Design the floor of an indoor telepresence robot, 100 a year; it carries everything, must weigh at least 4 kg as ballast, and takes 71 N m from the pole. From the pole's axis (mm, y rearward), it holds from above: pole socket, M6 at (-13 and 21, ±32.5); drives, M5 at (±107 and ±123, -158.5 and -121.5) with 4 mm dowels at x ±115 between; caster riser, M5 at (±15 and ±45, 130); battery strap, M4 at (±84, 60); battery pegs, 11.2 across, at (±30, 78.5); boards, M3 at (±40, -152 and -76) and (±45.5 and ±124.5, -25.5 and 34.5). From below come tray screws, M4 at (±54, -114), (±108, -48), (±112, 0), (±50, 92), and M4 screws passing up into posts at (±108, -104), (±118, 48). Belts dip through at x ±73 to ±84, ahead of y -104; the front boards need air from below; the casters' wells take 47.5 mm round (±120, 116), and all outside that.

The plate has to be heavy and stiff, so I cut it from 9.53 mm mild steel. It comes to about 4.6 kg; aluminium of the same shape would be 1.6 kg and miss the 4 kg. Even if the pole's whole 71 N m crossed the two 42 mm arms under the drives, where 56 mm of steel is left between the holes, the stress would be 71,000 / 848 mm³ = 84 MPa, about a third of what the steel yields at.

That thickness takes threads directly, so every screw from above and the tray's screws need no nuts. The outline is laser-cut, and the holes are drilled and tapped in a jig, then zinc plated.

Two slots open to the front, x 66 to 88 and back to y -96, let the belts dip through. A window of 56 x 96 mm under the front boards lets air up. The rear corners are cut at 45 degrees, which keeps them about 50 mm from the casters' swivels. The dowel holes are 4.1 mm, a sliding fit, and the peg holes 12 mm.

CAD program (CadQuery, mm):

```python
"""Floor plate."""

import cadquery as cq

SIDES = (1, -1)  # the robot's left, then its right
AXLE_Y = -140
PLATE_T = 9.53
DOME_POSTS = {"front": (108, -104, 176.5, -43), "rear": (118, 48, 183.9, 4)}  # x, y; the last two numbers shape the posts, not this plate
DOME_SCREWS = [(s * x, y) for x, y, *_ in DOME_POSTS.values() for s in SIDES]
TRAY_SCREWS = [(s * x, y) for s in SIDES for x, y in ((54, -114), (108, -48), (112, 0), (50, 92))]
PLATE_HALF = [(66, -168, 5), (66, -96, 6), (88, -96, 6), (88, -164, 3), (130, -164, 6), (130, 62, 6), (103, 62, 10), (66, 99, 10), (66, 142, 6)]
PLATE_WINDOW, PLATE_WINDOW_Y = (56, 96, 8), -108  # air way under the boards
BEAM_Y = 130
BEAM_SCREWS = [(x, BEAM_Y) for x in (-45, -15, 15, 45)]
BATTERY_Y = 78.5
BATTERY_PEG_X = 30
STRAP_Y = 60
STRAP_SCREW_X = 84
BLOCK_X = 90
BLOCK_BOLTS = [(u, x) for u in (-18.5, 18.5) for x in (17, 33)]  # across, and along the axle
BLOCK_FOOT_DOWELS = [(u, 25) for u in (-18.5, 18.5)]
DOWEL_SLIP_D = 4.1
STACK_Y, STACK_HOLES = -114, [(x, y) for x in (-40, 40) for y in (-38, 38)]
DRIVER_X = 85
DRIVER_Y = 9
DRIVER_HOLES = [(x, y) for x in (-39.5, 39.5) for y in (-34.5, 25.5)]
SOCKET_BOLTS = [(x, y) for x in (-13, 21) for y in (-32.5, 32.5)]
CLEAR = {2: 2.4, 2.2: 2.6, 2.5: 2.9, 3: 3.4, 4: 4.5, 5: 5.5, 6: 6.6, 8: 9}


def both_halves(half):
    return half + [(-corner[0], *corner[1:]) for corner in reversed(half)]


BLOCK_BOLT_PLACES = [(s * (BLOCK_X + x), AXLE_Y + u) for s in SIDES for u, x in BLOCK_BOLTS]
BLOCK_DOWEL_PLACES = [(s * (BLOCK_X + x), AXLE_Y + u) for s in SIDES for u, x in BLOCK_FOOT_DOWELS]
STACK_PLACES = [(x, STACK_Y + y) for x, y in STACK_HOLES]
DRIVER_PLACES = [(s * DRIVER_X + x, DRIVER_Y + y) for s in SIDES for x, y in DRIVER_HOLES]
STRAP_SCREWS = [(s * STRAP_SCREW_X, STRAP_Y) for s in SIDES]
BATTERY_PEGS = [(s * BATTERY_PEG_X, BATTERY_Y) for s in SIDES]
PLATE_TAPS = {3: STACK_PLACES + DRIVER_PLACES, 4: TRAY_SCREWS + STRAP_SCREWS, 5: BLOCK_BOLT_PLACES + BEAM_SCREWS, 6: SOCKET_BOLTS}
PLATE_HOLES = {DOWEL_SLIP_D: BLOCK_DOWEL_PLACES, CLEAR[4]: DOME_SCREWS}

corners = both_halves(PLATE_HALF)
plate = cq.Workplane("XY").polyline([corner[:2] for corner in corners]).close().extrude(PLATE_T)
for x, y, radius in corners:
    plate = plate.edges(cq.selectors.NearestToPointSelector((x, y, PLATE_T / 2))).fillet(radius)

w, l, r = PLATE_WINDOW
window = cq.Workplane("XY").center(0, PLATE_WINDOW_Y).rect(w, l).extrude(PLATE_T).edges("|Z").fillet(r)
plate = plate.cut(window)

top = cq.Workplane("XY", origin=(0, 0, PLATE_T))
plate = plate.copyWorkplane(top).pushPoints(BATTERY_PEGS).hole(12)
for d, places in (PLATE_TAPS | PLATE_HOLES).items():
    plate = plate.copyWorkplane(top).pushPoints(places).hole(d)

result = plate
```
